- Joins a toy car's tyre to its axle, and is the wheel's visible face. Buyers expect a sporty, open pattern.
- Datum: the axle's end; outward positive.
- Axle: plain steel, 2 mm. On two of the four wheels, a pulley on it ends at −6.2 and is pushed home by this part.
- Tyre: PP, open on the inner side. Its outer wall has a hole 22.4 mm across from 8.7 to 10.4, then a recess 24.2 mm across to 11.3. Two opposite notches in the hole are 2.7 mm wide and reach 23.5 mm across.
- The tyre must snap on and be driven without glue.
- Children press the wheel onto the axle by hand, and it must stop at the right depth by itself.
- Torque: 8 mN m. Load: up to 40 N on one wheel.
- Quantity: 80,000 a year.

The depth stop comes first. The bore is blind and 6.2 mm deep, so its floor lands on the axle's end just as the hub pushes its neighbour home. At 1.94 mm it grips the plain axle.

The rim is moulded in PP, which can flex through the tyre's hole. A bead stands 0.45 mm beyond that hole all round and snaps behind it. Two keys, 2.5 mm wide, fill the notches and carry the torque, so the snap only has to hold. Two slides form the seat behind the bead.

A 24 mm flange closes the front. The face is a 2.2 mm disc with a five-pointed star cut free between its arms. A shallow channel circles it, backed by 20 small ribs.

Left solid from the axle's end to the face, the hub would be almost 6 mm thick behind a 2.2 mm disc, and the face would sink at its centre. So the hub is cored from the front: a drafted hole, 2.5 mm across at its mouth and 10 mm deep, leaves a wall of about 1.7 mm round it and 2.3 mm over the bore.

The star is the weak spot: its arms narrow to about 0.9 mm where they meet the ring. They need a test at 40 N, and wider arms if they crack.

The model, in build123d:

```python
"""Rim. The bore is blind, and its floor stops on the axle's end. z runs outward, from 5.7 mm inward of that end."""

from math import cos, pi, radians, sin, tan
from build123d import *

PLY = 3
DRAFT, ROOT_R = 0.6, 0.4
WHEEL_W = 18
AXLE_L = 80
PRESS_D = 1.94
LEAD_IN = 0.25
FRAME_Y = 24.5
SLEEVE_L = 3
SLEEVE_GAP = 0.8
SLEEVE_Y = FRAME_Y + PLY / 2 + SLEEVE_GAP
PULLEY_HUB_L = 4
PULLEY_Y = SLEEVE_Y + SLEEVE_L + PULLEY_HUB_L / 2
TYRE_WALL = 1.2
RIM_D, RIM_PROUD = 24, 1
RIM_FLANGE, RIM_DISC, RIM_SEAT_D, RIM_SEAT_L, RIM_PLAY = 1.9, 2.2, 22.4, 2.6, 0.1
RIM_BEAD, RIM_BEAD_L, RIM_KEY_W = 0.5, 1.6, 2.5  # the bead snaps behind the tyre's seat, and two keys turn the tyre
TYRE_W = WHEEL_W - RIM_PROUD
RIM_SHOULDER = WHEEL_W - RIM_FLANGE
RIM_CHANNEL, RIM_CHANNEL_DEPTH = (8.9, 11), 1.1
STAR_POINTS, STAR_TIP_R, STAR_ROOT_R, STAR_RING_R = 5, 9, 4.1, 7.9
CAP_GROOVE, CAP_GROOVE_DEPTH = (2.1, 3.1), 0.7
HUB_D, HUB_PROUD = 5.5, 0.5
HUB_ROOT_R = 1
HUB_CORE_D, HUB_CORE_L = 2.5, 10  # cored from the front, so that the face doesn't sink
RIM_RIBS, RIM_RIB_W, RIM_RIB_H = 20, 0.8, 0.6
WHEEL_Y = PULLEY_Y + PULLEY_HUB_L / 2 + HUB_PROUD
HUB_BORE_L = AXLE_L / 2 - WHEEL_Y + HUB_PROUD


def polar(radius, angle):
    return (radius * cos(angle), radius * sin(angle))


def circles(part, z, *radii):
    """The round edges of a turned shape at a height, each the nearest to a radius."""
    level = part.edges().filter_by(GeomType.CIRCLE).filter_by_position(Axis.Z, z - 0.01, z + 0.01)
    return [min(level, key=lambda edge: abs(edge.radius - radius)) for radius in radii]


seat, back, catch = (RIM_SEAT_D - RIM_PLAY) / 2, WHEEL_W - RIM_DISC, TYRE_W - RIM_SEAT_L - RIM_PLAY
bead, skirt = seat + RIM_BEAD, catch - RIM_BEAD_L
bore, stop, slope = PRESS_D / 2, HUB_BORE_L - HUB_PROUD, tan(radians(DRAFT))
star = [polar(STAR_ROOT_R if k % 2 else STAR_TIP_R, pi + pi * k / STAR_POINTS) for k in range(2 * STAR_POINTS)]
with BuildPart() as part:
    with BuildSketch(Plane.XZ):
        Polygon(
            (0, stop), (bore, stop),
            (bore, LEAD_IN - HUB_PROUD), (bore + LEAD_IN, -HUB_PROUD), (HUB_D / 2, -HUB_PROUD), (HUB_D / 2 + (back + HUB_PROUD) * slope, back),
            (seat - TYRE_WALL, back), (seat - TYRE_WALL + 0.1, skirt), (seat - LEAD_IN, skirt), (bead, catch - LEAD_IN), (bead, catch),
            (seat, catch), (seat, RIM_SHOULDER), (RIM_D / 2, RIM_SHOULDER), (RIM_D / 2, WHEEL_W),
            (HUB_CORE_D / 2, WHEEL_W), (HUB_CORE_D / 2 - HUB_CORE_L * slope, WHEEL_W - HUB_CORE_L), (0, WHEEL_W - HUB_CORE_L),
            align=None,
        )
    revolve(axis=Axis.Z)
    fillet(circles(part, back, HUB_D / 2), HUB_ROOT_R)
    fillet(circles(part, back, seat - TYRE_WALL), ROOT_R)
    with BuildSketch(Plane.XY.offset(catch)):
        Circle(bead)
        Circle(seat, mode=Mode.SUBTRACT)
        Rectangle(RIM_KEY_W, RIM_D, mode=Mode.INTERSECT)
    extrude(amount=RIM_SHOULDER - catch)
    with BuildSketch(Plane.XY.offset(back)):
        Circle(seat - TYRE_WALL / 2)
        Circle(RIM_CHANNEL[0] - RIM_RIB_W, mode=Mode.SUBTRACT)
        with BuildSketch(mode=Mode.INTERSECT):
            with PolarLocations(seat, RIM_RIBS):
                Rectangle(seat, RIM_RIB_W)
    extrude(amount=-RIM_RIB_H)
    for (inner, outer), depth in ((RIM_CHANNEL, RIM_CHANNEL_DEPTH), (CAP_GROOVE, CAP_GROOVE_DEPTH)):
        with BuildSketch(Plane.XY.offset(WHEEL_W)):
            Circle(outer)
            Circle(inner, mode=Mode.SUBTRACT)
        extrude(amount=-depth, mode=Mode.SUBTRACT)
    with BuildSketch(Plane.XY.offset(WHEEL_W)):
        Circle(STAR_RING_R)
        Polygon(*star, align=None, mode=Mode.SUBTRACT)
    extrude(amount=-RIM_DISC, mode=Mode.SUBTRACT)

result = part.part
```
